A small cargo aircraft has a removable wing, held by rubber bands. This part, at the wing's centre, must hold the leading edge down even if the bands slacken. Distances run from the leading edge and the wing's flat underside.

- It enters a 3 mm bulkhead whose rear face is 12 mm ahead. The slot there is 6.3 mm wide and runs from 1 mm below the underside to 14.15 mm above.
- It takes 130 N downward at the bulkhead.
- The wing is freed by tilting it 6 degrees and drawing it back 8 mm.
- Behind, it is fixed to a spar joiner 6 mm thick, whose front face is 88.9 mm back; a slot there is 6.3 mm wide and 12.3 mm high, centred 25 mm up.
- The wing is 50 mm deep, with a nose radius of 18 mm and a 4.5 mm skin, which is cut away for this part round the nose only. The upper skin's outer face leaves the nose at a slope of 20 degrees, then curves at a radius of 200 mm to its full height, 88.6 mm back. A foam rib can be glued to each side.
- 1,200 a year.

The load is small but sits ahead of the wing, so the part has to be a lever with a long root. I make it a nose rib of 6 mm birch plywood, laser-cut, with a tongue in front. It fills the wing's section inside the skin, and at the nose it comes out to the skin's outer face.

The tongue is 14 mm high. With 130 N at 13.5 mm ahead of the leading edge, bending is 130 x 13.5 / 196 = 9 MPa, and bearing in the 3 mm bulkhead is 7 MPa. It reaches 19 mm ahead, 4 mm past the bulkhead. Drawing the wing back 8 mm brings its tip 1 mm clear of the bulkhead. Its end is chamfered by 2 mm to find the slot.

A 12 mm tab enters the joiner, and both flanks are free for gluing to the foam ribs. A 40 x 16 mm slot in the middle saves about 2 g.

The part in FreeCAD (millimetres):

```python
"""Wing peg. A nose rib on the centre seam, tabbed into the joiner; two root ribs widen its glue line, and its tongue enters the front bulkhead"""

import math
import FreeCAD as App
import Part
from FreeCAD import Vector


def sind(angle):
    return math.sin(math.radians(angle))


def cosd(angle):
    return math.cos(math.radians(angle))


BOARD = 4.5
PLY = 3
THICK_PLY = 6
CHORD = 360
DEPTH = 50
NOSE_RADIUS, CROWN_RADIUS = 18, 200
RISE, FALL = 20, 10  # slopes of the upper skin ahead of the crown and behind it
TRAILING_GAP = 0.1
RISE_FLAT = (DEPTH - NOSE_RADIUS * (1 + cosd(RISE)) - CROWN_RADIUS * (1 - cosd(RISE))) / sind(RISE)
CROWN_FRONT = -NOSE_RADIUS * (1 - sind(RISE)) - RISE_FLAT * cosd(RISE) - CROWN_RADIUS * sind(RISE)
HINGE_Z = BOARD + TRAILING_GAP + BOARD * cosd(FALL)
FALL_FLAT = (DEPTH - CROWN_RADIUS * (1 - cosd(FALL)) - HINGE_Z) / sind(FALL)
CROWN_REAR = -CHORD + FALL_FLAT * cosd(FALL) + CROWN_RADIUS * sind(FALL)
SPAR_Y = (CROWN_FRONT + CROWN_REAR) / 2
CAP_WIDTH = 2 * BOARD
RIB_TAB = 12
FRONT_BULKHEAD_Y = 12  # its rear face
PEG_HEIGHT = 14
PEG_TIP = FRONT_BULKHEAD_Y + PLY + 4


def crown_point(centre_y, lean, inset):
    """On a crown arc, where the skin faces so many degrees forward of upright."""
    return Vector(0, centre_y + (CROWN_RADIUS - inset) * sind(lean),
                  DEPTH - CROWN_RADIUS + (CROWN_RADIUS - inset) * cosd(lean))


def nose_point(lean, inset):
    return Vector(0, -NOSE_RADIUS + (NOSE_RADIUS - inset) * sind(lean),
                  NOSE_RADIUS + (NOSE_RADIUS - inset) * cosd(lean))


def extrude_both(edges, amount):
    """A solid from a closed profile on the YZ plane, so far to each side of it."""
    face = Part.Face(Part.Wire(edges))
    return face.translated(Vector(-amount, 0, 0)).extrude(Vector(2 * amount, 0, 0))


rear = SPAR_Y + CAP_WIDTH / 2 + THICK_PLY
tongue_lean = math.degrees(math.acos(PEG_HEIGHT / NOSE_RADIUS - 1))  # where the nose meets the top of the tongue

# from the crown back round the tab, along the bottom and round the tongue
lower = Part.makePolygon([
    crown_point(CROWN_FRONT, 0, BOARD),
    Vector(0, rear, DEPTH - BOARD),
    Vector(0, rear, DEPTH / 2 + RIB_TAB / 2),
    Vector(0, rear - THICK_PLY, DEPTH / 2 + RIB_TAB / 2),
    Vector(0, rear - THICK_PLY, DEPTH / 2 - RIB_TAB / 2),
    Vector(0, rear, DEPTH / 2 - RIB_TAB / 2),
    Vector(0, rear, BOARD),
    Vector(0, -NOSE_RADIUS, BOARD),
    Vector(0, -NOSE_RADIUS, 0),
    Vector(0, PEG_TIP - 2, 0),
    Vector(0, PEG_TIP, 2),
    Vector(0, PEG_TIP, PEG_HEIGHT - 2),
    Vector(0, PEG_TIP - 2, PEG_HEIGHT),
    nose_point(tongue_lean, 0),
])
nose = Part.Arc(*[nose_point(lean, 0) for lean in (tongue_lean, (tongue_lean + RISE) / 2, RISE)]).toShape()
slope = Part.makePolygon([
    nose_point(RISE, 0),
    nose_point(RISE, BOARD),
    crown_point(CROWN_FRONT, RISE, BOARD),
])
crown = Part.Arc(*[crown_point(CROWN_FRONT, lean, BOARD) for lean in (RISE, RISE / 2, 0)]).toShape()
peg = extrude_both(lower.Edges + [nose] + slope.Edges + [crown], THICK_PLY / 2)

slot_y, slot_z = rear + 30, DEPTH / 2 - 1
slot_radius = 16 / 2
slot_reach = 40 / 2 - slot_radius
front_low = Vector(0, slot_y + slot_reach, slot_z - slot_radius)
front_high = Vector(0, slot_y + slot_reach, slot_z + slot_radius)
rear_low = Vector(0, slot_y - slot_reach, slot_z - slot_radius)
rear_high = Vector(0, slot_y - slot_reach, slot_z + slot_radius)
slot = extrude_both([
    Part.LineSegment(rear_low, front_low).toShape(),
    Part.Arc(front_low, Vector(0, slot_y + 40 / 2, slot_z), front_high).toShape(),
    Part.LineSegment(front_high, rear_high).toShape(),
    Part.Arc(rear_high, Vector(0, slot_y - 40 / 2, slot_z), rear_low).toShape(),
], THICK_PLY)

result = peg.cut(slot)
Part.show(result)
```
